Needed: 50,000 a year of the part that closes a servo motor's rear, holds its rear bearing and carries encoder and connector box. Datum: joint face to the frame, z rearward, y up.

- Frame: spigot 124 mm, 5.5 long, with O-ring; M5 threads on radius 68 at 30° and every 90°.
- Steel bearing sleeve: 58.08 mm outside, z = 23.5 to 41.5. It brings 1010 N radially; a spring presses 125 N on the floor behind it. Up to 100 °C.
- Encoder cover: 80.05 mm bore, 6 deep, with O-ring, joint at z = 27.3, four M4 screws on a 97 circle at 45°.
- Encoder: two M3 screws on radius 33 at 45° and 225°, seats at z = 44.8; its 24 mm nose enters the centre.
- Connector box: face at y = 68.5, M3 screws 50 × 17.6 apart, centred on x = -13.5, z = 14.2. A 40 × 26 gasket lies round its 30 × 18 window. Inside the window come three 1.7 mm leads, in a snap bush for an 8 mm hole, and an M4 earth screw.
- Stator: its 116 mm connection board stands in the hollow, with live pins and crimps as far as z = 13.4.
- Mounting: the housing is 130 mm square, and its corners stay free for four M8 cap screws on a 145 circle at 45°, tightened from behind.
- IP67.

So many faces on one hollow part suit a die casting in A380, turned from both sides and milled on top.

The bearing lies partly behind the cover's joint, so its hub stands out to z = 44 and reaches into the cover. The sleeve's seat is 58 mm with 4 mm of wall round it. The mean grip is 0.08 mm, and no screw or clip is needed. A 42 mm hole in the floor lets the encoder's nose in and leaves a shoulder for the spring.

Round the hub stands an 80 mm register for the cover. Two lugs rise beside the hub to carry the encoder. The frame's recess is 124.02 mm and 5.8 deep.

The top pad has a well 4.5 deep, which gives the leads and the earth lug more room under the box. The leads pass through an 8 mm hole. The earth screw gets a spot face, free of paint, for a sound contact. The box's M3 threads are blind, which keeps them from leaking. Four ribs, 3 mm wide at their tips, brace the 5 mm rear wall.

CAD program (build123d, mm):

```python
"""Rear bracket. z = 0 is the joint face to the frame; a station (*_AT) is a distance behind the motor's front flange face."""

from functools import cache
from math import cos, radians, sin, tan
from build123d import *

SQUARE = 130
LOBE, SCOOP_R, EDGE_R = 43, 12, 2  # the corners are scooped out for M8 cap screws on DIN 7980 washers
TIE_R, TIE_ANGLE = 68, 30  # M5 screws into both ends of the frame, one at each corner
STOCK = 0.6  # on cast faces that are machined
SPIGOT_D, SPIGOT_L, SPIGOT_PLAY = 124, 5.5, 0.02  # the frame's two spigots, j6 in H7
RAMP_W = 0.4
RAMP_L = 0.9
RECESS_L = SPIGOT_L + 0.3
ROOM_D = 120.5  # inside the flange and the bracket
LEAD_IN = 0.5
EDGE_BREAK = 0.3  # round the turned faces that a hand meets
RIB_W, ROOT_R = 3, 0.6
CORE_WALL, CORNER_POCKET = 2.4, 27  # round the pockets that core out the corners which have no screw
PIN_R, PIN_OFF, PIN_D = 65.8, 6, 4  # cored holes, so many degrees beside each screw
TAP_PITCH = {2.5: 0.45, 3: 0.5, 4: 0.7, 5: 0.8}
CLEARANCE = {2.5: 2.9, 3: 3.4, 4: 4.5, 5: 5.5}
CORNER_D = 165
FRAME_AT, FRAME_L = 17.5, 35.5
FRAME_HALF = 64.9
BRACKET_AT, BRACKET_L = FRAME_AT + FRAME_L, 27.3
BRACKET_DRAFT, BRACKET_CROWN = 1, 1  # its sides are crowned toward the rear
BRACKET_WALL, BRACKET_RIB_H = 5, 6
REAR_HUB_D, REAR_HUB_WALL, REAR_HOLE_D = 66, 2.5, 42  # the bearing's hub reaches into the encoder's cover
BUSH_D = 58
REGISTER_D = 80
REGISTER_BORE = 73.5
REGISTER_L = 5.5
FRONT_PIN_L, REAR_PIN_L, BRACKET_WEB = 13.5, 8, 3  # the cored holes come from both faces and leave a web
PAD_W, PAD_H = 58, 68.5
WELL_W, WELL_L, WELL_DEPTH = 30, 18, 4.5  # in the pad, for the leads and the earth lug
SIDE_WELL_W, SIDE_WELL_L, SIDE_WELL_X = 5.4, 11.5, -24.3  # cores out the pad's thick end
LEAD_HOLE_D, LEAD_HOLE_L, LEAD_HOLE_X, LEAD_HOLE_AT = 8, 7, -6, 70  # X is from the middle of the box
EARTH_X, EARTH_AT, EARTH_THREAD, EARTH_SEAT_D, EARTH_SEAT_L = 8.5, 69.5, 10, 9, 0.3  # tapped through, spot-faced and masked
REAR_BEARING, REAR_BEARING_AT = (20, 52, 15), 77.5  # 6304, C = 15.9 kN
WAVE_GAP = 2
REAR_BEARING_END = REAR_BEARING_AT + REAR_BEARING[2]
BOX_X, BOX_AT = 13.5, 57.8
FOOT_Y = 9.4
FOOT_SCREWS, FOOT_THREAD = (50, 17.6), 5.5
COVER_PCD = 97
COVER_THREAD = 8
TETHER_TURN = 45
TETHER_ROOM = 0.8
EAR_R = 33
EAR_D = 7
EAR_THREAD = 8
TETHER_AT = REAR_BEARING_END + WAVE_GAP + REAR_HUB_WALL + TETHER_ROOM
ON_FLOOR = (Align.CENTER, Align.CENTER, Align.MIN)


def slope(length, degrees):
    return length * tan(radians(degrees))


def polar(r, degrees):
    return r * cos(radians(degrees)), r * sin(radians(degrees))


def ring_of(r, count, first=0):
    return [polar(r, first + k * 360 / count) for k in range(count)]


def grid_of(w, l, x=0, y=0):
    return [(x + i * w / 2, y + j * l / 2) for i, j in ((-1, -1), (1, -1), (1, 1), (-1, 1))]


TIE_HOLES, PIN_HOLES, SIDE_PIN_HOLES = ring_of(TIE_R, 4, TIE_ANGLE), ring_of(PIN_R, 4, TIE_ANGLE + PIN_OFF), ring_of(PIN_R, 4, TIE_ANGLE - PIN_OFF)
COVER_HOLES = ring_of(COVER_PCD / 2, 4, 45)
EARS = ring_of(EAR_R, 2, TETHER_TURN)
FOOT_HOLES = grid_of(*FOOT_SCREWS, y=FOOT_Y)


def half_section(points, rounded=(), radius=1.5):
    """Half a section through the axis from (r, z) points, with the corners of the given numbers rounded."""
    with BuildSketch(Plane.XZ) as section:
        Polygon(*points, align=None)
        if rounded:
            fillet([section.vertices().sort_by_distance((*points[k], 0))[0] for k in rounded], radius)
    return section.sketch


def drilled_depth(d, thread):
    return thread + 2 * TAP_PITCH[d]


@cache
def tapped_hole(d, thread, point=31):
    """A blind thread going down from z = 0, with the tap drill's run-out and point."""
    core, depth = (d - TAP_PITCH[d]) / 2, drilled_depth(d, thread)
    with BuildPart() as hole:
        revolve(half_section([(0, 0), (d / 2, 0), (d / 2, -thread), (core, -thread), (core, -depth), (0, -depth - slope(core, point))]), Axis.Z)
    return hole.part


def end_face(part, z):
    """The largest flat face across the axis at z."""
    return part.faces().filter_by(Plane.XY).filter_by_position(Axis.Z, z - 0.01, z + 0.01).sort_by(SortBy.AREA)[-1]


def body_outline(half, lobe, crown=0, z=0):
    """The housing's section: a square with scooped corners, its sides falling away by the crown."""
    with BuildSketch(Plane.XY.offset(z)) as outline:
        with BuildLine():
            for quarter in range(4):
                a, b, c, d, e = (Vector(p).rotate(Axis.Z, 90 * quarter) for p in ((half - crown, -lobe), (half, 0), (half - crown, lobe), (lobe, lobe), (lobe, half - crown)))
                ThreePointArc(a, b, c) if crown else Line(a, c)
                Polyline(c, d, e)
        make_face()
        fillet([v for v in outline.vertices() if abs(abs(v.X) - abs(v.Y)) < 1], SCOOP_R)
        fillet([v for v in outline.vertices() if Vector(v.X, v.Y).length > Vector(half - crown, lobe).length - 0.1], EDGE_R)
    return outline.sketch


def corner_pockets(z, start, corner=1.3):
    """Pockets between the spigot and the outline, one in each corner without a screw, from the distance start off the side's middle outward"""
    with BuildSketch(Plane.XY.offset(z)) as pockets:
        side = FRAME_HALF - 0.5 - CORE_WALL
        with PolarLocations(0, 4):
            Polygon((LOBE, CORE_WALL - LOBE + 0.5), (side, CORE_WALL - LOBE + 0.5), (side, -start), (LOBE, -start), align=None)
        Circle(SPIGOT_D / 2 + CORE_WALL - 0.4, mode=Mode.SUBTRACT)
        fillet(pockets.vertices(), corner)
    return pockets.sketch


def recess(z, way):
    """The seat for one of the frame's spigots and its O-ring, from the joint face at z inward."""
    r = (SPIGOT_D + SPIGOT_PLAY) / 2
    return [(r + RAMP_W, z), (r, z + way * RAMP_L), (r, z + way * RECESS_L), (ROOM_D / 2 - 1.5, z + way * RECESS_L)]


BRACKET_FLOOR, REAR_SEAT_END, LUG_END = BRACKET_L - BRACKET_WALL, REAR_BEARING_END + WAVE_GAP - BRACKET_AT, TETHER_AT - BRACKET_AT
REAR_HUB_END, REGISTER_END = REAR_SEAT_END + REAR_HUB_WALL, BRACKET_L + REGISTER_L
BEARING_SEAT = [(BUSH_D / 2 + LEAD_IN, BRACKET_FLOOR), (BUSH_D / 2, BRACKET_FLOOR + LEAD_IN), (BUSH_D / 2, REAR_SEAT_END), (REAR_HOLE_D / 2 - 1, REAR_SEAT_END)]
REGISTER = [(REGISTER_D / 2 - RAMP_W, REGISTER_END), (REGISTER_D / 2, REGISTER_END - RAMP_L), (REGISTER_D / 2, BRACKET_L), (CORNER_D / 2 + 1, BRACKET_L)]
PAD_FACE = Plane(origin=(-BOX_X, PAD_H, BOX_AT - BRACKET_AT), x_dir=(-1, 0, 0), z_dir=(0, 1, 0))  # the box's own frame
BRACKET_PINS = [*PIN_HOLES, *[(x, y) for x, y in SIDE_PIN_HOLES if y < LOBE]]  # none under the pad's well
LEAD_HOLE, EARTH_HOLE = (LEAD_HOLE_X, LEAD_HOLE_AT - BOX_AT, -WELL_DEPTH), (EARTH_X, EARTH_AT - BOX_AT, -WELL_DEPTH)


@cache
def bracket_room():
    """All that the die's core forms from the joint face: the room behind the winding, less ribs and bosses, the liner's bore and the corner holes."""
    wall, seat, floor, hub = BRACKET_FLOOR, BUSH_D / 2 - STOCK / 2, REAR_SEAT_END - STOCK, REAR_HUB_D / 2
    with BuildPart() as room:
        revolve(half_section([(0, -STOCK), (ROOM_D / 2, -STOCK), (ROOM_D / 2 - 0.75, wall), (seat, wall), (seat - 0.7, floor), (REAR_HOLE_D / 2 + 0.3, floor),
                              (REAR_HOLE_D / 2, REAR_HUB_END), (0, REAR_HUB_END)], rounded=(2, 4), radius=1.2), Axis.Z)
        with BuildSketch(Plane.XY.offset(wall + 1)):
            with PolarLocations((hub + ROOM_D / 2 + 3) / 2, 4, 45):
                RectangleRounded(ROOM_D / 2 + 3 - hub, RIB_W + 1, 1.5)
        ribs = extrude(amount=-BRACKET_RIB_H - 1, taper=4, mode=Mode.PRIVATE)
        with Locations(*[(x, y, BRACKET_L - 12) for x, y in COVER_HOLES]):
            cover_bosses = Cone(4.2, 4.8, 9, align=ON_FLOOR, mode=Mode.PRIVATE)
        plain = room.part
        add([ribs, cover_bosses], mode=Mode.SUBTRACT)
        fillet(new_edges(plain, ribs, cover_bosses, combined=room.part), ROOT_R)
        extrude(corner_pockets(-STOCK, CORNER_POCKET, 1.6), amount=wall + STOCK, taper=2)
        fillet(room.edges(Select.LAST).group_by(Axis.Z)[-1], ROOT_R)
        with Locations(*[(x, y, -STOCK) for x, y in TIE_HOLES]):
            Cone(CLEARANCE[5] / 2 + 0.9, CLEARANCE[5] / 2 + 0.15, BRACKET_L - BRACKET_WEB + STOCK, align=ON_FLOOR)
        with Locations(*[(x, y, -STOCK) for x, y in BRACKET_PINS]):
            Cone(PIN_D / 2, PIN_D / 2 - 0.5, FRONT_PIN_L + STOCK, align=ON_FLOOR)
    return room.part


@cache
def bracket_well():
    """What the die's slide forms in the pad."""
    with BuildPart() as well:
        with BuildSketch(PAD_FACE.offset(1.5)):
            with Locations((0, FOOT_Y)):
                RectangleRounded(WELL_W, WELL_L, 3)
            with Locations((SIDE_WELL_X, FOOT_Y)):
                RectangleRounded(SIDE_WELL_W, SIDE_WELL_L, 2)
        extrude(amount=-WELL_DEPTH - 1.5, taper=4.5)
        fillet(well.edges().group_by(Axis.Y)[0], 0.8)
    return well.part


@cache
def bracket_casting():
    back, length = BRACKET_L + STOCK, BRACKET_L + 2 * STOCK
    fall, hub, inner, outer = slope(length, BRACKET_DRAFT), REAR_HUB_D / 2, REGISTER_BORE / 2, REGISTER_D / 2 + STOCK / 2
    with BuildPart() as casting:
        loft([body_outline(SQUARE / 2, LOBE + 0.2, 0.1, -STOCK), body_outline(SQUARE / 2 - fall, LOBE + 0.2 - fall, BRACKET_CROWN, back)], ruled=True)
        # Pad for the connector box
        with BuildSketch(Plane.XY.offset(-STOCK)):
            with Locations((-BOX_X, PAD_H + STOCK + 0.1)):
                Rectangle(PAD_W, 10, align=(Align.CENTER, Align.MAX))
        extrude(amount=length, taper=BRACKET_DRAFT)
        # The bearing's hub with two lugs for the encoder, and round it the cover's register
        revolve(half_section([(0, BRACKET_L), (outer + 1.5, BRACKET_L), (outer + 1.5, back), (outer + 0.2, back), (outer, REGISTER_END), (inner + 0.35, REGISTER_END), (inner, back),
                              (hub + 0.5, back), (hub, REAR_HUB_END), (0, REAR_HUB_END)], rounded=(3, 6, 7), radius=0.8), Axis.Z)
        for x, y in EARS:
            for z, width in ((BRACKET_L, EAR_D + 2.4), (LUG_END + STOCK, EAR_D + 1)):
                with BuildSketch(Plane.XY.offset(z)):
                    with Locations(Location((x, y), TETHER_TURN)):
                        RectangleRounded(width + 2, width, 1.5)
            loft(ruled=True)
        add([bracket_room(), bracket_well()], mode=Mode.SUBTRACT)
        with Locations(*[(x, y, BRACKET_L - REAR_PIN_L) for x, y in PIN_HOLES + SIDE_PIN_HOLES]):
            Cone(PIN_D / 2 - 0.4, PIN_D / 2, REAR_PIN_L + STOCK, align=ON_FLOOR, mode=Mode.SUBTRACT)
    return casting.part


far = CORNER_D / 2 + 1
with BuildPart() as bracket:
    add(bracket_casting())
    revolve(half_section([(far, 0), *recess(0, 1), (ROOM_D / 2 - 1.5, -1), (far, -1)]), Axis.Z, mode=Mode.SUBTRACT)
    revolve(half_section([(0, BRACKET_FLOOR), *BEARING_SEAT, (0, REAR_SEAT_END)]), Axis.Z, mode=Mode.SUBTRACT)
    revolve(half_section([(0, LUG_END), (REGISTER[0][0], LUG_END), *REGISTER, (far, LUG_END + 1), (0, LUG_END + 1)]), Axis.Z, mode=Mode.SUBTRACT)
    with Locations(*TIE_HOLES):
        Hole(CLEARANCE[5] / 2)
    with Locations(*[(x, y, BRACKET_L) for x, y in COVER_HOLES]):
        add(tapped_hole(4, COVER_THREAD), mode=Mode.SUBTRACT)
    with Locations(*[(x, y, LUG_END) for x, y in EARS]):
        add(tapped_hole(3, EAR_THREAD), mode=Mode.SUBTRACT)
    # The pad: faced, with the hole for the leads, flat-bottomed threads for the box, and the earth lug's seat
    with Locations(PAD_FACE):
        Box(2 * PAD_W, 2 * PAD_W, 2, align=ON_FLOOR, mode=Mode.SUBTRACT)
        with Locations(LEAD_HOLE):
            CounterSinkHole(LEAD_HOLE_D / 2, LEAD_HOLE_D / 2 + LEAD_IN, LEAD_HOLE_L, 90)
        with Locations(*FOOT_HOLES):
            add(tapped_hole(3, FOOT_THREAD, point=0), mode=Mode.SUBTRACT)
        with Locations(EARTH_HOLE):
            CounterBoreHole(4 / 2, EARTH_SEAT_D / 2, EARTH_SEAT_L, EARTH_THREAD)
    chamfer(end_face(bracket.part, BRACKET_L).outer_wire().edges(), EDGE_BREAK)

result = bracket.part
```
